Hand crank on a cattle headgate: design the piece that the hand holds. It should spin freely on its pin so that it doesn't rub the palm, and nothing hard may stick out at its end.

The pin is a shoulder screw, 12 mm in diameter and 60 mm long from the crank's face to the underside of its head. The head is 18 mm across and 9 mm high. The hand pushes with about 120 N at most, often in wet gloves, from −20 to +40 °C. 300 a year, in a colour that shows against galvanised steel.

Three gloved fingers need about 70 mm, so the grip is 72 mm long and 32 mm in diameter, turned from blue PA6 rod and parted off. The colour goes right through, and the plastic runs on the steel pin without grease.

PA6 swells in the wet, so the fits are loose. The bore is 12.4 mm, and the part between the crank and the screw's head is 59 mm long on a 60 mm pin.

The outer end has a recess 20 mm wide and 13 mm deep. It swallows the 9 mm head with at least 3 mm to spare, so the palm touches only plastic. A 5 mm radius rounds that end.

The part in FreeCAD (millimetres):

```python
"""Winder grip."""

import FreeCAD as App
import Part
from FreeCAD import Vector

PLAY = 0.4
GRIP_D = 32
GRIP_LENGTH = 72
GRIP_NOSE_R = 5
GRIP_PIN_D = 12
GRIP_PIN_LENGTH = 60
GRIP_RECESS_D = 20
GRIP_PLAY = 0.5  # nylon swells in the wet
GRIP_SEAT = GRIP_PIN_LENGTH - 2 * GRIP_PLAY

grip = Part.makeCylinder(GRIP_D / 2, GRIP_LENGTH)
nose_edges = [e for e in grip.Edges if e.BoundBox.ZMin > GRIP_LENGTH / 2]
grip = grip.makeFillet(GRIP_NOSE_R, nose_edges)

pin_hole = Part.makeCylinder((GRIP_PIN_D + PLAY) / 2, GRIP_LENGTH)
recess = Part.makeCylinder(
    GRIP_RECESS_D / 2, GRIP_LENGTH - GRIP_SEAT, Vector(0, 0, GRIP_SEAT)
)
grip = grip.cut(pin_hole).cut(recess)

result = grip
Part.show(result)
```
